An outdoor 1 kV, 2,000 A bushing needs the insulator that carries its 42 mm copper stem through a 70 mm hole in a transformer's cover, keeps rain and oil apart and stands up to a conductor pulling sideways with 625 N at 238 mm above the cover. Heights count from the cover's top: a gasket of 90 mm outside and 66 mm inside diameter seals at 4.8 mm, a 63 mm metal cap on a soft pad closes the top at 101 mm with a 49.7 mm spigot reaching down to 94.5 mm, an O-ring of 5 mm cord on the stem seals just under that spigot, and below the cover a second insulator offers a 70 mm socket down to −25.35 mm. The air is at −25 to 40 °C, the oil is hot, and 1,200 are needed a year.

The insulator lives in rain and sun outside and hot oil inside, so I use glazed porcelain. It is turned before firing. Firing shrinks it unevenly, so the two seats and the O-ring's bore are ground afterward.

A 110 mm foot covers the gasket. The 66 mm spigot runs 22 mm down through the cover's hole and into the lower insulator's socket, so no straight gap leads from stem to cover.

The bore is 45 mm, 1.5 mm clear of the stem. At the top it widens to 50 mm, which leaves 4 mm for the 5 mm cord, a squeeze of one fifth. A chamfered mouth leads the ring in.

A 94 mm shed overhangs the waist, which its rounding leaves at 80.5 mm, and keeps steep rain off it. The shed's underside slopes down inward, so it has no drip edge: water that clings to the rim can run on to the waist, and I count on no dry surface there.

The side pull bends the 71 mm head most at its root, 66 mm up: 625 × 172 / 29,500 = 3.6 MPa. The complete terminal is to be tested.

CAD program (CadQuery, mm):

```python
"""LV porcelain."""

import cadquery as cq

SQUEEZE = 0.8  # flat rubber sits at this share of its free thickness
BUSHING_GASKET = 6
BUSHING_SEAT = BUSHING_GASKET * SQUEEZE
LV_FOOT_D, LV_FOOT_H = 110, 28
LV_WAIST_D, LV_WAIST_Z = 77, 48
LV_SHED_D, LV_SHED_Z, LV_SHED_RIM = 94, 52, 8
LV_HEAD_D, LV_HEAD_Z, LV_TOP = 71, 66, 101
LV_SPIGOT_D, LV_SPIGOT_L = 66, 22
LV_BORE = 45
LV_SEAL_ROOM = 50
LV_SEAL_Z = 88
LV_SEAL_LEAD = (1, 3)


def outline(corners):
    """A sketch through corners (u, v); a third number rounds that corner."""
    points = [c[:2] for c in corners]
    sketch = cq.Sketch().polygon(points + points[:1])
    for u, v, radius in (c for c in corners if len(c) == 3):
        sketch.reset().vertices(cq.selectors.NearestToPointSelector((u, v, 0))).fillet(radius)
    return sketch.reset()


foot, shed, head, room, (lead, depth) = LV_FOOT_D / 2, LV_SHED_D / 2, LV_HEAD_D / 2, LV_SEAL_ROOM / 2, LV_SEAL_LEAD
profile = outline([(LV_BORE / 2, -LV_SPIGOT_L), (LV_SPIGOT_D / 2, -LV_SPIGOT_L, 2), (LV_SPIGOT_D / 2, BUSHING_SEAT), (foot, BUSHING_SEAT, 2),
                   (foot, LV_FOOT_H, 14), (LV_WAIST_D / 2, LV_WAIST_Z, 3), (shed, LV_SHED_Z, 4), (shed, LV_SHED_Z + LV_SHED_RIM, 4),
                   (head, LV_HEAD_Z, 6), (head, LV_TOP, 3), (room + lead, LV_TOP), (room, LV_TOP - depth), (room, LV_SEAL_Z), (LV_BORE / 2, LV_SEAL_Z)])

result = cq.Workplane("XZ").placeSketch(profile).revolve(360, (0, 0, 0), (0, 1, 0))
```
